A stepper driver needs a lid that also carries a 53 x 69 mm, 25 g controller board taped on top, and it must come off with that board in place once the plugs are pulled. The datum is the middle of the heat sink's top face, with z up.

The circuit board is 51 x 75 mm, its underside at z 5, with parts up to z 16.6. A terminal header 61 mm long spans x -33 to -21 and reaches z 14.8. A switch 16.8 mm wide, centred on x -1.7, faces the -y end and must be worked from outside; its levers reach y -37.8. The sink's flange stands at x 27.5. Two tapped M3 holes lie at y 44, x -16.75 and 21.05. The chip below loses up to 7 W. Ten a year.

The header sticks out past a wall set close to the board, so the lid can't lift straight off. I leave it open below and toward the flange. It slides 8 mm in -x, where its wall clears the header by 0.9 mm, and then lifts.

It measures 55 x 80 x 20 mm with 1.6 mm walls, and its flat top takes the controller. The header's opening is 64 x 12 mm. Printed in PA12 powder, that long span needs no supports and no mould.

Two ears at the far end, 5 mm thick with 3.4 mm holes, are screwed down from above. At the near end a hook slides under the board's corner with 0.3 mm of play, so no screws are needed there. The 8 mm slide frees it from the board.

A window of 19.5 x 10.6 mm gives access to the switch levers. Three slots of 3.6 x 10 mm in each end let air through.

The part in FreeCAD (millimetres):

```python
"""Driver cover. Open below and toward the sink's flange, so that it slides off the terminal header with the controller still taped on it."""

import FreeCAD as App
import Part
from FreeCAD import Vector

LEAD_IN = 0.5  # chamfer on the upper edge of the hook's tip
SINK_L = 96
FINS, FIN_PITCH, FIRST_FIN = 7, 6.3, -19.9
CHANNELS = [FIRST_FIN + (k + 0.5) * FIN_PITCH for k in range(FINS)]  # screws end between the fins
BOARD_SPACER_L = 5
COVER_W, COVER_L, COVER_H, COVER_WALL, COVER_R = 55, 80, 20, 1.6, 1
EAR_W, EAR_L, EAR_T, EAR_HOLE_D = 8, 7.6, 5, 3.4  # on the cover's far end, screwed down from above
COVER_SCREWS = [(x, (COVER_L + SINK_L) / 4) for x in (CHANNELS[0], CHANNELS[-1])]
HOOK_W, HOOK_L, HOOK_T, HOOK_PLAY = 4, 7, 2, 0.3  # slides under the board's near corner
WINDOW_X, WINDOW_Z, WINDOW_W, WINDOW_H = -2, 11.4, 19.5, 10.6
VENTS, VENT_Z, VENT_W, VENT_H = (-18.3, 12, 18.1), 9.4, 3.6, 10
GATE_L, GATE_Z, GATE_H = 64, 10.4, 12  # opening for the terminals

cover = Part.makeBox(COVER_W, COVER_L, COVER_H, Vector(-COVER_W / 2, -COVER_L / 2, 0))
rounded = [e for e in cover.Edges if e.CenterOfMass.z > 0.01 and e.CenterOfMass.x < COVER_W / 2 - 0.01]
cover = cover.makeFillet(COVER_R, rounded)

cuts = [
    Part.makeBox(COVER_W, COVER_L - 2 * COVER_WALL, COVER_H - COVER_WALL,
                 Vector(COVER_WALL - COVER_W / 2, COVER_WALL - COVER_L / 2, 0)),
    Part.makeBox(WINDOW_W, COVER_L, WINDOW_H,
                 Vector(WINDOW_X - WINDOW_W / 2, -COVER_L, WINDOW_Z - WINDOW_H / 2)),
]
for x in VENTS:  # the far end has the same slots
    cuts.append(Part.makeBox(VENT_W, COVER_L, VENT_H,
                             Vector(x - VENT_W / 2, -COVER_L / 2, VENT_Z - VENT_H / 2)))
cuts.append(Part.makeBox(4 * COVER_WALL, GATE_L, GATE_H,
                         Vector(-COVER_W / 2 - 2 * COVER_WALL, -GATE_L / 2, GATE_Z - GATE_H / 2)))
for c in cuts:
    cover = cover.cut(c)

ears = []
for x, y in COVER_SCREWS:
    ear = Part.makeBox(EAR_W, EAR_L, EAR_T, Vector(x - EAR_W / 2, COVER_L / 2, 0))
    corners = [e for e in ear.Edges
               if e.CenterOfMass.y > COVER_L / 2 + EAR_L - 0.01 and abs(e.CenterOfMass.z - EAR_T / 2) < 0.01]
    ear = ear.makeFillet(COVER_R, corners)
    ears.append(ear.cut(Part.makeCylinder(EAR_HOLE_D / 2, EAR_T, Vector(x, y, 0))))

hook_x, hook_y, hook_z = COVER_WALL - COVER_W / 2, COVER_WALL - COVER_L / 2, BOARD_SPACER_L - HOOK_PLAY
hook = Part.Face(Part.makePolygon([
    Vector(hook_x, hook_y, hook_z - HOOK_T),
    Vector(hook_x + HOOK_W, hook_y, hook_z - HOOK_T),
    Vector(hook_x + HOOK_W, hook_y, hook_z - LEAD_IN),
    Vector(hook_x + HOOK_W - LEAD_IN, hook_y, hook_z),
    Vector(hook_x, hook_y, hook_z),
    Vector(hook_x, hook_y, hook_z - HOOK_T),
])).extrude(Vector(0, HOOK_L, 0))

result = cover.multiFuse(ears + [hook]).removeSplitter()
Part.show(result)
```
